In a truck's wheel suspension, a spring presses a sliding plate down toward a fixed ledge. This part holds the spring's upper end and stops the plate's rise.
- The ledge is 12 mm thick, with an M12 thread on the spring's axis and 50 mm free below it.
- The plate above it is 20 mm thick, with a Ø26 hole on that axis. Its top runs from 20 to 35 mm above the ledge and must stop at 35 mm.
- The spring stands on the plate: 46 mm outside, 32 mm inside. With the plate's top at 30 mm it must be 90 mm long and push 1,430 N; its rate is 55 N/mm.
- The stop takes up to 2 kN, often.
- A Ø40 sleeve slides alongside, 60 mm from the axis.
- Dry indoor use, 240 a year.

One turned piece does three jobs at three diameters, all set from the ledge up.

- **Foot, Ø20:** it passes through the plate's Ø26 hole with 3 mm all round, so the plate never rubs on it.
- **Shoulder, Ø30, at 35 mm:** it is wider than the hole and ends the plate's rise. The ring of contact is 176 mm², so 2 kN presses it with 11 MPa. The same diameter guides the spring with 1 mm of room each side.
- **Head, Ø48, at 120 mm:** it covers the spring's 46 mm and sets its 90 mm length. It passes the neighbouring sleeve by 16 mm.

A Ø13 bore takes a long M12 bolt, which clamps the guide to the ledge and holds the spring's push. A bolt of 140 mm would fill the ledge's thread, but it lets go while the spring still pushes with 220 N or more, and the guide would jump at whoever undoes it. So the bolt is 150 mm long, and its end stands 10 mm out of the ledge, where 50 mm are free. The truck must be lifted until the plate rests on the ledge before the bolt is fitted or undone: the spring then relaxes over 16 mm, and the bolt holds for 22 mm. The foot is stressed most: a class 8.8 bolt, fully tightened, clamps its 181 mm² with about 40 kN, or 220 MPa. Cold-drawn free-cutting bar of this size yields at about 300 MPa, so it suits a part that is all turning and drilling. A stronger bolt must not be tightened further than that. Zinc plating protects it.

The model, in CadQuery:

```python
"""Spring guide. Its step ends the plate's rise, and its head holds the spring down."""

import cadquery as cq

GEARBOX_TOP = 306
RING_T = 22
SLEW_H = 28
PLATE_T = 20
PLATE_Z = GEARBOX_TOP + RING_T + SLEW_H
PLATE_TOP = PLATE_Z + PLATE_T
DROOP, BUMP = 10, 5  # how far the plate drops and rises from the height at which the spring is 90 mm long
LEDGE_TOP = PLATE_Z - DROOP
SPRING_FITTED = 90

step, seat = PLATE_TOP + BUMP - LEDGE_TOP, PLATE_TOP + SPRING_FITTED - LEDGE_TOP

# The bore takes an M12 x 150 bolt: with the plate down on the ledge, it holds until the spring has relaxed
result = (
    cq.Workplane("XZ")
    .polyline([(6.5, 0), (9.5, 0), (10, 0.5), (10, step), (15, step), (15, seat), (24, seat), (24, seat + 7), (23, seat + 8), (6.5, seat + 8)])
    .close()
    .revolve(360, (0, 0), (0, 1))
)
```
